Needed: 200,000 springs a year that load a drone camera's tilt drive one way, so that play in its gears and link doesn't show in the picture.

Positions are from the tilt axis, with the camera at its upper end of travel.

- The camera turns 126° from there, nose down. The torque must always push it back up.
- Torque: at least 0.4 N mm at the upper end, at most 2.5 N mm at the lower one.
- It sits round a 4.8 mm arbor, in a gap 1.5 mm wide between housing and bearing wall.
- Moving end: a 1.4 mm pin on the housing, 1 mm long, 3.3 mm behind and 4.1 mm above the axis. It turns with the camera.
- Fixed end: an upright wall 10.4 mm behind the axis.
- Dry indoor use, no lubrication.

A torsion spring fits the flat gap round the arbor. It is wound from 0.25 mm stainless wire, which needs no plating.

Fitted, with the camera at its upper end, the coil has 2.9 turns on a 6 mm mean diameter. Its legs bend too, and count as (12.3 + 3.6) / (3 x π x 6) = 0.28 turns more. The rate is 193,000 x 0.25⁴ / (64 x 6 x 3.18) = 0.62 N mm per radian. Fitted with 45° of preload it gives 0.48 N mm at the upper end, and after 126° more, 1.84 N mm. The wire then sees 32 x 1.84 / (π x 0.25³) = 1,200 MPa, which is high but within hard-drawn spring wire.

The program draws the spring in its free form: 2.775 turns on a 6.27 mm mean diameter, with the moving leg turned back by those 45°. Wound to its fitted shape instead, it would only touch the pin at the upper end and give next to none of the 0.4 N mm needed.

Turning the camera down winds the coil up. Its bore shrinks from 5.75 to about 5.1 mm, still free of the arbor. The coil is 1.1 mm long in the 1.5 mm gap.

Both legs are straight. The 12.3 mm one reaches the wall, and the 4.6 mm one passes the pin 3.6 mm along, so it can slide there without slipping off.

The part in build123d (millimetres):

```python
"""Tilt spring, drawn in its free form. With the camera at its upper end, the pin holds the moving leg 45 degrees further on.

The origin is on the tilt axis, in the middle of the camera's housing. z runs along that axis to the drone's left, x points forward and y down.
"""

from build123d import *

POD_HALF = 8.7
COIL_R = 3.135  # 3 when fitted
COIL_WIRE = 0.25
COIL_PITCH = 0.3
COIL_TURNS = 2.775  # 2.9 when fitted
COIL_START = 224
COIL_LEGS = (12.3, 4.6)
COIL_Z = -POD_HALF - COIL_WIRE - COIL_TURNS * COIL_PITCH

with BuildPart() as spring:
    with BuildLine():
        coil = Helix(COIL_PITCH, COIL_TURNS * COIL_PITCH, COIL_R, center=(0, 0, COIL_Z), mode=Mode.PRIVATE).rotate(Axis.Z, COIL_START)
        fixed = Line(coil @ 0 - coil % 0 * COIL_LEGS[0], coil @ 0)
        add(coil)
        Line(coil @ 1, coil @ 1 + coil % 1 * COIL_LEGS[1])
    with BuildSketch(Plane(fixed @ 0, z_dir=fixed % 0)):
        Circle(COIL_WIRE / 2)
    sweep()

result = spring.part
```
